- Job: close the rear of a mower's battery and electronics box and tie its two sides together.
- Datum: rear edge of the battery floor's top face, on the centre line; sizes are back, then up.
- Box sides: 593 mm apart inside. Their rear edge runs through (4, 0), (102, 120), (102, 266) and (28, 343).
- Batteries: a block 340 wide and 125 high slides out rearward along the floor, behind a screwed door.
- Hatch: screws 283 mm either side, 149 and 239 up. An 80 mm fan on it reaches inside, 215 to the right, 194 up.
- Upper slope: three 22 mm panel devices, an antenna and two lid screws.
- Rain and vibration. 300 a year.

The sides set the profile, so one sheet with three folds follows it, and the folds have no seams to leak. The door and the lid still make joints on the slopes, so both must lap the sheet to shed the rain. I take 2 mm DC01: it folds cleanly, welds to the sides and is thick enough for pressed-in M6 nuts. Those matter because nobody can reach behind the door, hatch or lid with a spanner.

The window behind the hatch is 536 × 108 mm, so the fan passes with 13 mm beside it. This leaves 28 mm of frame each side for the hatch screws. The battery opening is 352 mm wide and runs from the floor up into the window. The feet left on both sides of it lap 16 mm onto the floor. The panel holes sit in one row, 40 mm up the top slope, where an operator looks down on them.

CAD program (build123d, mm):

```python
"""Box back. +x is forward, +y left and +z up; the brief's datum lies at x = -388, y = 0, z = 136."""

import math
from build123d import *

SIDES = (-1, 1)  # right, left
X, Y, Z = (1, 0, 0), (0, 1, 0), (0, 0, 1)
CUT = Mode.SUBTRACT
CLINCH = {4: (5.4, 7.9, 2), 6: (8.7, 11, 4)}  # self-clinching nuts: hole, body, height
CLINCH_HOLE = CLINCH[6][0]
WALL_Y = 305
WALL_T = 4
INNER_Y = WALL_Y - WALL_T
TRAY_Z = 136
BOX_SIDE_T, SHIM_T = 3, 1.5  # the box goes between the walls with room to spare; shims of 1 to 2 fill it
BOX_Y = INNER_Y - SHIM_T
BOX_IN = BOX_Y - BOX_SIDE_T
BOX_T = 2
BOX_REAR = -490
BOX_TOP = 479
BOX_LINE = [(-392, TRAY_Z), (BOX_REAR, 256), (BOX_REAR, 402), (-416, BOX_TOP)]
HATCH_WINDOW = (268, 276, 384)
DOOR_OPENING = (176, 284)
FLOOR_LAP = -372
DOOR_SCREWS = [(u, s * 192) for u in (30, 125) for s in SIDES]
HATCH_SCREWS = [(s * 283, z) for s in SIDES for z in (285, 375)]
PANEL_AT = 40  # the switches' line, up the slope
PANEL = {"antenna": (265, 6.6), "main switch": (150, 22.5), "charge socket": (0, 22.5), "voltmeter": (-113, 22.5)}  # y and hole
LID_SCREW_Y = 60


def at(point, z=Z, x=None):
    """A place whose z axis points along z."""
    return Location(Plane(point, x or (Y if abs(z[0]) > 0.99 else Vector(X) - Vector(z).normalized() * Vector(z).normalized().X), z))


def outline(points):
    """A face through (u, v) corners; a third number rounds that corner."""
    ends, edges = [], []
    for before, here, after in zip(points[-1:] + points, points, points[1:] + points[:1]):
        p, r = Vector(*here[:2]), here[2] if len(here) > 2 else 0
        a, b = (Vector(*before[:2]) - p).normalized(), (Vector(*after[:2]) - p).normalized()
        half = math.acos(max(-1, min(1, a.dot(b)))) / 2
        reach = r / math.tan(half)
        ends.append((p + a * reach, p + (a + b).normalized() * (r / math.sin(half) - r) if r else None, p + b * reach))
    for (start, middle, end), (following, _, _) in zip(ends, ends[1:] + ends[:1]):
        if middle is not None:
            edges.append(Edge.make_three_point_arc(start, middle, end))
        if (following - end).length > 1e-6:
            edges.append(Edge.make_line(end, following))
    return Face(Wire(edges))


def beside(points, gap, closed=False):
    """The line that runs gap to the left of the given one."""
    line = [Vector(*p[:2]) for p in points]
    lefts = [Vector(Z).cross(b - a).normalized() for a, b in zip(line, line[1:] + line[:closed])]
    pairs = zip(lefts[-1:] + lefts, lefts) if closed else zip(lefts[:1] + lefts, lefts + lefts[-1:])
    return [tuple(p + (a + b) * (gap / (1 + a.dot(b))))[:2] for p, (a, b) in zip(line, pairs)]


def strip(points, t, r=None):
    """The section of a folded sheet: the points run along one face, and the metal lies to their right."""
    r, far = r or t, beside(points, -t)
    near_side, far_side = [points[0]], [far[0]]
    for a, b, c, q in zip(points, points[1:], points[2:], far[1:]):
        right = (b[0] - a[0]) * (c[1] - b[1]) < (b[1] - a[1]) * (c[0] - b[0])
        near_side.append((*b[:2], b[2] if len(b) > 2 else r + t * right))
        far_side.append((*q, near_side[-1][2] + (-t if right else t)))
    return outline(near_side + [points[-1], far[-1]] + far_side[::-1])


def facet(p, q):
    """The plane of a sheet that runs from p to q in side view: u along it, v across the machine."""
    along = Vector(q[0] - p[0], 0, q[1] - p[1]).normalized()
    return Plane((p[0], 0, p[1]), along, along.cross(Vector(Y)))


def oblong(u, v, length, width, r):
    return outline([(u + a * length / 2, v + b * width / 2, r) for a, b in ((-1, -1), (1, -1), (1, 1), (-1, 1))])


def slab(face, y0, y1, mode=Mode.ADD):
    """Extrudes a side view (x, z) from y0 to y1."""
    extrude(Plane.XZ.offset(-y0) * face, y1 - y0, dir=Y, mode=mode)


def length_of(face, x0, x1, mode=Mode.ADD):
    """Extrudes an end view (y, z) from x0 to x1."""
    extrude(Plane.YZ.offset(x0) * face, x1 - x0, dir=X, mode=mode)


def block(x0, x1, y0, y1, z0, z1, mode=Mode.ADD):
    with Locations(((x0 + x1) / 2, (y0 + y1) / 2, (z0 + z1) / 2)):
        Box(abs(x1 - x0), abs(y1 - y0), abs(z1 - z0), mode=mode)


def holes(places, axis, d, reach=8):
    """Through holes in sheet."""
    with Locations(*[at(p, axis) for p in places]):
        Cylinder(d / 2, 2 * reach, mode=CUT)


BELLY = facet(*BOX_LINE[:2])
SLOPE = facet(*BOX_LINE[2:])
SLOPE_L = math.dist(*BOX_LINE[2:])
LID_SCREW_AT = SLOPE_L - 20


def on(plane, u, v, up=0):
    return tuple(plane.from_local_coords((u, v, up)))


end = SLOPE.from_local_coords((SLOPE_L - 7, 0, 0))
half, low, high = HATCH_WINDOW
with BuildPart() as back:
    slab(strip([(FLOOR_LAP, TRAY_Z)] + BOX_LINE[:3] + [(end.X, end.Z)], BOX_T), -BOX_IN, BOX_IN)  # its feet lap the tray
    length_of(oblong(0, (low + high) / 2, 2 * half, high - low, 8), BOX_REAR - 1, BOX_REAR + 3, CUT)
    block(BOX_REAR - 1, FLOOR_LAP, -DOOR_OPENING[0], DOOR_OPENING[0], TRAY_Z, DOOR_OPENING[1], CUT)
    holes([on(BELLY, u, v) for u, v in DOOR_SCREWS], tuple(BELLY.z_dir), CLINCH_HOLE)
    holes([(BOX_REAR, y, z) for y, z in HATCH_SCREWS], X, CLINCH_HOLE)
    for y, d in PANEL.values():
        holes([on(SLOPE, PANEL_AT, y)], tuple(SLOPE.z_dir), d)
    holes([on(SLOPE, LID_SCREW_AT, s * LID_SCREW_Y) for s in SIDES], tuple(SLOPE.z_dir), CLINCH_HOLE)

result = back.part
```
